A gripper finger needs an axle. It passes through 5 mm holes in two aluminium cheeks, whose inner faces are 14 mm apart and outer faces 32 mm apart. Between them the finger swings 20 degrees on a brass bush with a bore of about 5 mm.

Two M3 set screws, already in the housing, press on the axle 11.5 mm either side of its middle and keep it still. One outer face is bolted flat against the customer's machine, so nothing may stand out there. The finger loads the axle with up to 490 N. It has to come out by hand, with a punch, at each overhaul. Quantity: 3,000 a year.

A plain pin does it, since the set screws already hold it. I make it 4.97 mm in diameter, which slides through the 5 mm holes and leaves the bush room to turn. At 32 mm long it lies flush with both faces and has the full depth of each cheek to bear on. A 0.4 mm chamfer at each end guides it through the bush.

With 490 N spread over the 14 mm gap, the bending moment is 490 x 14 / 8 = 860 N mm, or about 71 MPa. Strength is no problem; wear under the bush is. So the pin is C45, cut from drawn bar, faced, hardened to 52 HRC and ground centreless.

The model, in CadQuery:

```python
"""Pivot pin."""

import cadquery as cq

BODY_T = 32
PIVOT_D = 5
PIN_D, PIN_LENGTH, PIN_CHAMFER = PIVOT_D - 0.03, BODY_T, 0.4

result = (
    cq.Workplane("XY")
    .circle(PIN_D / 2)
    .extrude(PIN_LENGTH / 2, both=True)
    .faces("<Z or >Z")
    .edges()
    .chamfer(PIN_CHAMFER)
)
```
